We need the piece that carries a pair of wire legs on a servo's output, in a small walking robot. The same piece must serve the front and rear pairs: 6,000 a year.

Datum: the end of the output spline, on the shaft's axis, outward positive.
- Spline: 4.8 mm across, 21 teeth 0.25 mm deep. The servo's fixed collar starts 3.0 mm below the datum.
- A 2 mm screw with a 3.2 mm head goes into the spline's centre.
- Leg wire: 1 mm, passing through parallel to the shaft at 6.5 mm on each side. It bears on a plane 1.2 mm above the datum, 11 to 16 mm out. It also bears on a plane 0.3 mm below, where it folds into a V whose tip is 6.5 mm to one side. It comes with all its bends made, so it cannot be threaded: it goes in sideways, from the side of the V's tip.

Loads: 0.115 N m about the shaft, and 35 N mm of bending from one leg. Tools open in a straight line. Used indoors.

The two bearing planes set a plate 1.5 mm thick. Acetal is tough enough for thin arms and a fine spline, and at 6,000 a year a small mould pays. Every hole runs along the shaft, so the mould needs no slides.

The long arms span 34 mm, so the wire has a face to lie on at 11 to 16 mm. They taper from 6.6 to 4.4 mm. At full torque each wire hole takes 115 / 13 = 8.8 N, with about 2.3 mm of solid plastic on one side and, on the other, the slot that let the wire in, staked shut. Of the short arms, 17 mm overall, one backs the V's tip.

The 7 mm hub leaves 1.1 mm of wall round the spline and passes inside the V. It ends 0.4 mm short of the collar. The socket is 0.04 mm over the spline's size, with a cone to lead it on. The screw head sits in a recess 0.4 mm deep, over 0.8 mm of plastic. Each long arm has six 1 mm holes at 2 mm pitch, and each short arm two.

Closed holes would not let the bent wire in, so the two holes at 6.5 mm are moulded open to the long arms' edge, on the side of the V's tip, by slots 1.1 mm wide. Each slot has a lip on either side, 1.1 mm wide and 1.3 mm proud of the edge, with a 0.4 mm bevel at the mouth; a hot punch then presses the lips into the slot and shuts it on the wire. The slots too run along the shaft, so the mould still needs no slides.

CAD program (CadQuery, mm):

```python
"""Cross horn as moulded, with its wire slots open; they are staked shut once the wire is in.

z = 0 is the outer face, 1.2 mm above the end of the output spline; outward is +z.
SPLINE_TOP and HORN_FACE are heights over the underside of the servo's ears.
"""

from math import cos, pi, sin
import cadquery as cq

SPLINE_D, SPLINE_TEETH, SPLINE_DEPTH, SPLINE_TOP = 4.8, 21, 0.25, 13.8  # standard 21-tooth micro spline
HORN_FACE, HORN_T, HUB_D, HUB_H = 15, 1.5, 7, 3.8
ARM_L, ARM_ROOT, ARM_TIP = 17, 6.6, 4.4
STUB_L, STUB_W, STUB_BLEND = 8.5, 4.2, 0.6  # the short arms
HORN_HOLE, HORN_HOLE_FIRST, HORN_HOLE_PITCH, HORN_HOLES = 1, 4.5, 2, 6
ROOT_X = HORN_HOLE_FIRST + HORN_HOLE_PITCH  # the leg wire's holes
SLOT_W, LIP_W, LIP_LEAD = 1.1, 1.1, 0.4  # their slots, the lips beside them and the bevel at the mouth
HORN_SCREW_D = 2
HORN_SCREW_HEAD = 3.2
HORN_SCREW_SINK = 0.4


def polar(radius, angle):
    return (radius * cos(angle), radius * sin(angle))


def spline_outline(play=0):
    step = pi / SPLINE_TEETH
    return [polar(SPLINE_D / 2 + play - SPLINE_DEPTH * (k % 2), k * step) for k in range(2 * SPLINE_TEETH)]


reach = ARM_L - ARM_TIP / 2
edge = ARM_ROOT / 2 - (ARM_ROOT - ARM_TIP) / 2 * ROOT_X / reach  # half the arm's width at the wire
lip = (SLOT_W * edge - pi * HORN_HOLE ** 2 / 8 + LIP_LEAD ** 2) / (2 * LIP_W)  # so high that both lips just fill the slot

horn = (
    cq.Workplane("XY")
    .polyline([(reach, -ARM_TIP / 2), (reach, ARM_TIP / 2), (0, ARM_ROOT / 2), (-reach, ARM_TIP / 2), (-reach, -ARM_TIP / 2), (0, -ARM_ROOT / 2)])
    .close()
    .extrude(-HORN_T)
    .pushPoints([(-reach, 0), (reach, 0)])
    .circle(ARM_TIP / 2)
    .extrude(-HORN_T)
    .pushPoints([(0, 0)])
    .slot2D(2 * STUB_L, STUB_W, 90)
    .extrude(-HORN_T)
)
horn = (
    horn.edges("|Z")
    .edges(cq.selectors.BoxSelector((-STUB_W, -ARM_ROOT / 2, -HORN_T), (STUB_W, ARM_ROOT / 2, 0)))
    .fillet(STUB_BLEND)
)

for k in range(HORN_HOLES):
    radius = HORN_HOLE_FIRST + k * HORN_HOLE_PITCH
    holes = (
        cq.Workplane("XY")
        .polarArray(radius, 0, 360, 4 if radius + HORN_HOLE < STUB_L else 2)
        .circle(HORN_HOLE / 2)
        .extrude(-HORN_T)
    )
    horn = horn.cut(holes)

# lips and slots, on the side of the V's tip
mouths = cq.Workplane("XY").pushPoints([(-ROOT_X, -edge - lip), (ROOT_X, -edge - lip)])
horn = (
    horn.union(mouths.rect(SLOT_W + 2 * LIP_W, lip + LIP_W, centered=(True, False)).extrude(-HORN_T))
    .cut(mouths.rect(SLOT_W, edge + lip, centered=(True, False)).extrude(-HORN_T))
    .cut(mouths.polygon(4, SLOT_W + 2 * LIP_LEAD).extrude(-HORN_T))
)

horn = horn.union(cq.Workplane("XY").circle(HUB_D / 2).extrude(-HUB_H))
spline = (
    cq.Workplane("XY", origin=(0, 0, SPLINE_TOP - HORN_FACE))
    .transformed(rotate=(0, 0, 90))
    .polyline(spline_outline(0.02))
    .close()
    .extrude(-HUB_H)
)
lead_in = cq.Solid.makeCone(SPLINE_D / 2 + 0.2, SPLINE_D / 2 - 0.3, 0.5, pnt=cq.Vector(0, 0, -HUB_H))  # lead-in to the spline
horn = horn.cut(spline).cut(cq.Workplane(obj=lead_in))

result = (
    horn.faces(">Z")
    .workplane(origin=(0, 0, 0))
    .cboreHole(HORN_SCREW_D + 0.2, HORN_SCREW_HEAD + 0.4, HORN_SCREW_SINK)
)
```
